The focusing wheel of a pair of binoculars is made in two halves that close over a threaded nut. This job is the half; the same piece must serve at both ends. Distances are from the wheel's mid-plane, in mm.

- Nut: 13 outside, knurled, 12 long and centred. It must neither slip nor slide out.
- Torque: 0.7 N·m from the fingers at the end stops.
- Each end runs on a fixed brass spigot of 10.4 diameter, which reaches in to about 12.3.
- The hinge arms stand at 15.8 in front and 16.2 behind.
- Behind, a wave washer 14.2 inside and 20 outside needs a height of 1.2 and must not be crushed flat.
- An 8 mm stop washer travels inside, next to the nut.
- A rubber band 36 outside and 23 long wraps the middle and must not creep off sideways.
- 200,000 a year.

At 200,000 a year, one ABS moulding used twice needs only one tool. Each cup takes half the nut in a bore that narrows from 13 to 12.89 mm, so the knurl bites as the cups are pressed together. A step at 6 mm shuts the nut in. Even if one cup took the whole 0.7 N·m, the shear at the knurl would be about 0.4 MPa.

Beyond the step the bore is 10.55 mm at its end. That runs on the spigot with 0.15 mm of play and lets the stop washer through.

The hub is 14 mm across and stands 0.8 mm proud of the end face. It centres the wave washer and meets the arm before the washer can go flat.

Between hub and rim the cup is hollow, with walls of roughly 1.5 to 3 mm, so it cools faster than a solid one would. The band sits on a 33 mm seat against a rim that keeps it from sliding off.

The part in OpenSCAD (millimetres):

```openscad
// Wheel cup.

$fn = 96;

WALL = 2;
SPIGOT_D = 10.4;
NUT_D = 13;
NUT_LENGTH = 12;
WHEEL_D = 36;
WHEEL_HALF = 15;
BAND_HALF = 11.5;
BAND_SEAT = 33;
HUB_D = 14;
HUB_END = 15.8;
RIM_FILLET = 1.8;

seat = NUT_LENGTH / 2;
end = WHEEL_HALF - WALL;

// the rim's outer top edge is rounded, tangent to its leaning side
rim_top_d = WHEEL_D - 0.7;
rim_lean = atan2((WHEEL_D - 0.5 - rim_top_d) / 2, WHEEL_HALF - BAND_HALF);
rim_x = rim_top_d / 2 - RIM_FILLET * (1 - sin(rim_lean)) / cos(rim_lean);
rim_steps = 24;
rim_arc = [
    for (i = [0 : rim_steps])
        let (a = rim_lean + (90 - rim_lean) * i / rim_steps)
        [2 * (rim_x + RIM_FILLET * cos(a)), WHEEL_HALF - RIM_FILLET + RIM_FILLET * sin(a)]
];

// [diameter, z]
outline = concat(
    [
        [NUT_D, 0], [NUT_D + 3.6, 0], [NUT_D + 4, end], [BAND_SEAT - 3.8, end],
        [BAND_SEAT - 3.4, 0], [BAND_SEAT - 0.3, 0], [BAND_SEAT, BAND_HALF],
        [WHEEL_D - 0.5, BAND_HALF]
    ],
    rim_arc,
    [
        [HUB_D, WHEEL_HALF], [HUB_D - 0.1, HUB_END], [SPIGOT_D + 0.15, HUB_END],
        [SPIGOT_D + 0.35, seat], [NUT_D - 0.11, seat]
    ]
);

rotate_extrude()
    polygon([for (p = outline) [p[0] / 2, p[1]]]);
```
